A bench machine with a spinning drum needs a soft foot under each of its three legs, to grip the wood and damp vibration. Take the bench as datum.

The leg is hollow, with walls of 2.5. Its lower edge lies 3 above the bench. Seen from above its outer end is 62 wide, with corners of radius 10. A post stands inside the leg, 12.5 in from that outer end and midway across. It ends 7 above the bench, where it is 8.5 across, and widens slightly upward. A 4 mm wood screw comes down through the post's bore, 5.1 across at its end, into the bench.

Each foot carries 55 N, and more when the screw is tightened. It must stay on when the machine is lifted, and must not turn on its post. Expect spilt milk and warm water. We need 30,000 a year.

The foot has to fill 3 mm under the leg's edge and 7 mm under the post, and hold on without glue. Natural rubber does both, and compression moulding suits so plain a shape, parted at the top of the sole.

The sole is 3 thick and 61.4 wide, so it stays 0.3 inside the leg's outline at each side. A round boss rises to 15 above the bench. Its socket starts at 7, where the post ends, and is 7.8 across against the post's 8.5. That stretch of 0.35 a side over 8 mm of length holds the foot on.

A round socket alone would let the long sole swing. Two pegs, 2 high, therefore stand in the rounded corners of the hollow leg, with 0.5 of room. The hole for the bench screw is 5.1, like the end of the post's bore, so the 4 mm screw doesn't drag on the rubber.

The model, in CadQuery:

```python
"""Foot. A sole under the whole end of a leg, with a socket for its post and a peg in each of its corners."""

import cadquery as cq

BASE_Z = 29
SKIRT_T = 2.5
LEG_H = 26
LEG_CORNER = 10
LEG_END = (98, 62)
FOOT_AT, FOOT_D, FOOT_H, FOOT_GRIP, POST_D, POST_H = 85.5, 14, 15, 0.35, 9, 22  # the sole under each leg is rubber
BENCH_HOLE = 4.5  # for the 4 mm screws that hold it to the bench in use

sole, seat, (reach, width) = BASE_Z - LEG_H, BASE_Z - POST_H, LEG_END

pegs = (
    cq.Workplane("XY", origin=(reach - FOOT_AT - LEG_CORNER, 0, sole))
    .rarray(1, width - 2 * LEG_CORNER, 1, 2)
    .eachpoint(
        lambda loc: cq.Solid.makeCone(LEG_CORNER - SKIRT_T - 0.5, LEG_CORNER - SKIRT_T - 1.5, 2).moved(loc),
        combine=True,
    )
)

foot = (
    cq.Workplane("XY", origin=(-FOOT_D / 2, 0, 0))
    .box(reach - FOOT_AT - 0.3 + FOOT_D / 2, width - 0.6, sole, centered=(False, True, False))
    .edges("|Z")
    .fillet(LEG_CORNER - 0.5)
    .union(cq.Workplane(obj=cq.Solid.makeCone(FOOT_D / 2 - 0.1, FOOT_D / 2 - 0.5, FOOT_H)))
    .union(pegs)
    .copyWorkplane(cq.Workplane("XY", origin=(0, 0, FOOT_H)))
    .cboreHole(BENCH_HOLE + 0.6, POST_D - 0.5 - 2 * FOOT_GRIP, FOOT_H - seat)
)

result = foot
```
